A hand lever sticks out of a control box on the end of a swinging arm, and it must not be knocked when the arm meets a wall or a wheel. Design the guard, leaving the fitter's hand free access from the front and below.

Measure x from the box's back and z from the arm's axis. The box is 100 mm wide; its flat steel sides run from x 5 to 46 and up to z 94. Behind it, the arm's tube rises to z 30. The lever pivots at x 49, z 60, and carries a 21 mm ball centred 41 mm from the pivot. It swings 15° up and down.

People will also pull the arm round by the guard, with about 30 N. 1,500 a year, used in a dirty workshop.

A ring of round rod shields the lever and doubles as a handle with no sharp edge. It is 8 mm S355, bent four times at one 12 mm radius so that one tool makes it, then welded to the box and powder coated. The 12 mm runs to the rod's middle and leaves 8 mm inside the bend. S355 rod should have at least its own 8 mm there, or its outside may crack; a 10 mm radius would leave only 6 mm. The middle of the ring's back lies at x -8, so the bends end at x 4, just before the box's flat sides begin. With the back at x -6 they would run on to x 6 and foul the box's corners.

The ring lies flat at z 88. The ball's top rises to 60 + 41 sin 15° + 10.5 = 81 mm, and the rod's underside is at 84 mm, so it clears by 3 mm. In front, the rod passes 25 mm beyond the ball, and the space below stays open for the hand.

The legs are spaced to touch the box's sides and have about 41 mm of straight contact for the welds. The ring closes behind the box, above the arm, where its ends meet with a 1 mm gap. Thirty newtons at the front, 84 mm from the box, bends the two legs to 30 × 84 / (2 × 50.3) = 25 MPa.

CAD program (CadQuery, mm):

```python
"""Guard. A ring that lies along both sides of the box, and is welded there.

Here z = 0 is the middle of the rod, 88 mm above the arm's axis.
"""

import cadquery as cq

BOX_W = 100
GUARD_D = 8
GUARD_R = 12  # to the rod's middle; leaves the rod's own 8 inside the bend
GUARD_W = BOX_W + 8
GUARD_L = 134

# The back stands 4 off the box, so that the bends clear its corners
x0, x1, y = -GUARD_D / 2 - 4, GUARD_L - GUARD_D / 2, GUARD_W / 2
path = (
    cq.Workplane("XY")
    .moveTo(x0, 0.5)
    .lineTo(x0, y - GUARD_R)
    .tangentArcPoint((GUARD_R, GUARD_R))
    .lineTo(x1 - GUARD_R, y)
    .tangentArcPoint((GUARD_R, -GUARD_R))
    .lineTo(x1, -y + GUARD_R)
    .tangentArcPoint((-GUARD_R, -GUARD_R))
    .lineTo(x0 + GUARD_R, -y)
    .tangentArcPoint((-GUARD_R, GUARD_R))
    .lineTo(x0, -0.5)
)

result = cq.Workplane("XZ", origin=(x0, 0.5, 0)).circle(GUARD_D / 2).sweep(path)
```
